A pair of these connects a lift table's hydraulic cylinder to an 80 mm square hollow beam with 9 mm corner radii, which swings the scissor up. The cylinder's 25 mm pin lies 78 mm behind and 64 mm above the beam's centre, measured square to its faces, and the 58 mm wide rod eye has to fit between the pair. With the table down, each lug takes up to 37.5 kN, directed forward and 27 degrees upward; by full height the push has turned to 82 degrees upward and fallen to about 14 kN each, and in the lowest position the deck comes within 50 mm of the pin's centre; 800 a year, for indoor use.

The largest force drives forward, so the lug should press on the beam's rear face. At full height the force pulls nearly straight up, so it needs a hold on the top face too. The lug therefore wraps the upper rear corner and is welded along both faces. It ends where the beam's corner radii begin, since a weld there would have no flat to sit on. Its two toes taper to 8 mm, to ease the load into the beam wall.

It is 15 mm S355 plate. The pin bears with 37.5 kN / (25 x 15) = 100 MPa. The eye has a 30 mm radius, which leaves 17 mm of steel round the hole and 20 mm below the deck.

The outline is laser-cut with a small hole, then drilled to 25.25 mm before welding. That extra quarter millimetre lets the pair be welded on a dummy pin and still take the real one, with no reaming between the lugs afterwards. The hole is masked for powder coating.

The part in FreeCAD (millimetres):

```python
"""Lift lug. The origin is the pin's centre, midway through the plate; x runs to the rear and z up, square to the beam's faces.

LIFT_AT (the beam's centre) and EYE_AT (the pin) are measured from the scissor arms' centre pivot; only their difference matters here.
"""

from math import acos, atan2, cos, hypot, sin, sqrt
import FreeCAD as App
import Part
from FreeCAD import Vector

CORNER = 1.5  # outside radius of a hollow section, in walls
LUG_R = 30
LUG_HOLE = 25.25  # for the cylinder's pins; these lugs are drilled first, and welded on a dummy pin
ARM_T = 15
LIFT_BEAM = 80
LIFT_WALL = 6
LIFT_AT = (-400, -5)
EYE_AT = (-322, 59)


def tangent_point(u, v, side):
    """Where the line from (u, v) touches the lug's round end, on the given side (1 or -1)."""
    out = atan2(v, u) + side * acos(LUG_R / hypot(u, v))
    return LUG_R * cos(out), LUG_R * sin(out)


def at(x, z):
    """A point on the plate's front face."""
    return Vector(x, -ARM_T / 2, z)


u, v, half = LIFT_AT[0] - EYE_AT[0], LIFT_AT[1] - EYE_AT[1], LIFT_BEAM / 2
corner = CORNER * LIFT_WALL
toe = corner - half
top_toe = (u + toe, v + half + 8)
side_toe = (u + half + 8, v + toe)

top_tangent = at(*tangent_point(*top_toe, -1))
side_tangent = at(*tangent_point(*side_toe, 1))

# round the top and side of the beam
top_end = at(u + half - corner, v + half)
corner_mid = at(u + half - corner + corner / sqrt(2), v + half - corner + corner / sqrt(2))
side_start = at(u + half, v + half - corner)

upper = Part.makePolygon([top_tangent, at(*top_toe), at(u + toe, v + half), top_end])
beam_corner = Part.Arc(top_end, corner_mid, side_start).toShape()
lower = Part.makePolygon([side_start, at(u + half, v + toe), at(*side_toe), side_tangent])
round_end = Part.Arc(side_tangent, at(LUG_R / sqrt(2), LUG_R / sqrt(2)), top_tangent).toShape()

outline = Part.Wire(upper.Edges + [beam_corner] + lower.Edges + [round_end])
plate = Part.Face(outline).extrude(Vector(0, ARM_T, 0))
hole = Part.makeCylinder(LUG_HOLE / 2, ARM_T + 2, Vector(0, -ARM_T / 2 - 1, 0), Vector(0, 1, 0))

result = plate.cut(hole)
Part.show(result)
```
